A slow drill with a 1/2 inch chuck turns this upright shaft at up to 400 rpm, with up to 10 N m and 150 N of push. The shaft turns an arm and guides it.

Heights are from the arm's top face, up positive. The arm's hub has a 17 mm bore, 77 mm long, and rests on a thrust bearing with a 15 mm bore. The drill's push must go straight into the arm, not through the pin. A 5 mm cross pin at -24 mm joins shaft and arm. Two bronze bushes of 15 mm bore lie from -119.5 to -134.5 and from -170.5 to -185.5 mm. A 1 mm shim below the lower one must stop the shaft lifting out, with about half a millimetre of play.

Parts on the arm orbit up to 8 mm above its top, and the chuck should stay at least 50 mm clear of them. The top may reach 140 mm. 100 a year.

The push is taken by a collar, 21 mm across and 1 mm thick, which sits on the arm's top face. Below it the hub seat is 16.98 mm, a close slip fit. From 1 mm above the hub's underside the shaft drops to 14.96 mm, the running size for the thrust bearing and both bushes. A circlip groove at -187.1 mm holds the shim, with 0.6 mm of end play.

Above the collar the shaft stays 17 mm thick up to 66.5 mm, which keeps the chuck 58 mm clear of the orbiting parts. The shank is 12 mm across and 30 mm long, with three flats for the chuck's jaws. Counting only the 11 mm core between the flats, 10 N m gives 38 MPa in shear.

Alloy steel 42CrMo4 leaves a wide margin for a drill that jerks or is held askew. The shaft is 288 mm long, so each half is turned between collet and centre; journal and hub seat are then ground.

CAD program (FreeCAD, mm):

```python
"""Input shaft."""

import FreeCAD as App
import Part
from FreeCAD import Vector

EDGE = 0.5  # chamfer of turned edges
RUN = 0.04  # play of a running fit, off the shaft
BOSS_TOP = 183
INNER_BOSS_Z = 95
BUSH_FLANGE_T = 3
GEAR_W = 17
ARM_LIFT = 0.5
ARM_Z = BOSS_TOP + GEAR_W + ARM_LIFT
ARM_H = 77
DRIVE_PIN_D = 5
DRIVE_PIN_Z = 53
SHAFT_D, COLLAR_D, COLLAR_T = 17, 21, 1
JOURNAL_D, JOURNAL_TOP = 15, 1 - ARM_H
SHANK_D, SHANK_Z, SHANK_FLAT, SHANK_FLAT_L = 12, (66.5, 96.5), 5.5, 28  # three flats for a 1/2 inch drill chuck
MAIN_SHIM_T, MAIN_PLAY = 1, 0.6
SHAFT_CLIP_Z = INNER_BOSS_Z - BUSH_FLANGE_T - MAIN_SHIM_T - MAIN_PLAY - ARM_Z - ARM_H
CIRCLIPS = {10: (9.6, 1.1, 1, 1.8, 3.3), 15: (14.3, 1.1, 1, 2.2, 3.6)}

bottom = SHAFT_CLIP_Z - 4
journal_r = (JOURNAL_D - RUN) / 2
bearing_r = (SHAFT_D - RUN / 2) / 2
collar_r = COLLAR_D / 2
collar_edge = COLLAR_T / 3
shaft_r = SHAFT_D / 2
shank_r = SHANK_D / 2

SHAFT = [
    (0, bottom),
    (journal_r - EDGE, bottom),
    (journal_r, bottom + EDGE),
    (journal_r, JOURNAL_TOP),
    (bearing_r - EDGE, JOURNAL_TOP),
    (bearing_r, JOURNAL_TOP + EDGE),
    (bearing_r, 0),
    (collar_r - collar_edge, 0),
    (collar_r, collar_edge),
    (collar_r, COLLAR_T - collar_edge),
    (collar_r - collar_edge, COLLAR_T),
    (shaft_r, COLLAR_T),
    (shaft_r, SHANK_Z[0] - EDGE),
    (shaft_r - EDGE, SHANK_Z[0]),
    (shank_r, SHANK_Z[0]),
    (shank_r, SHANK_Z[1] - EDGE),
    (shank_r - EDGE, SHANK_Z[1]),
    (0, SHANK_Z[1]),
]

profile = Part.makePolygon([Vector(r, 0, z) for r, z in SHAFT + SHAFT[:1]])
shaft = Part.Face(profile).revolve(Vector(0, 0, 0), Vector(0, 0, 1), 360)

# The groove of the circlip, which bears at SHAFT_CLIP_Z and lies below it
floor, width = CIRCLIPS[JOURNAL_D][:2]
groove_base = Vector(0, 0, SHAFT_CLIP_Z - width)
clip_groove = Part.makeCylinder((JOURNAL_D + 1) / 2, width, groove_base).cut(
    Part.makeCylinder(floor / 2, width, groove_base)
)

flat = Part.makeBox(
    2, SHANK_D, SHANK_FLAT_L, Vector(SHANK_FLAT, -SHANK_D / 2, SHANK_Z[1] - SHANK_FLAT_L)
)
flats = Part.makeCompound(
    [flat.rotated(Vector(0, 0, 0), Vector(0, 0, 1), angle) for angle in (0, 120, 240)]
)

drive_pin_hole = Part.makeCylinder(
    DRIVE_PIN_D / 2, COLLAR_D, Vector(-COLLAR_D / 2, 0, DRIVE_PIN_Z - ARM_H), Vector(1, 0, 0)
)

result = shaft.cut(clip_groove).cut(flats).cut(drive_pin_hole)
Part.show(result)
```
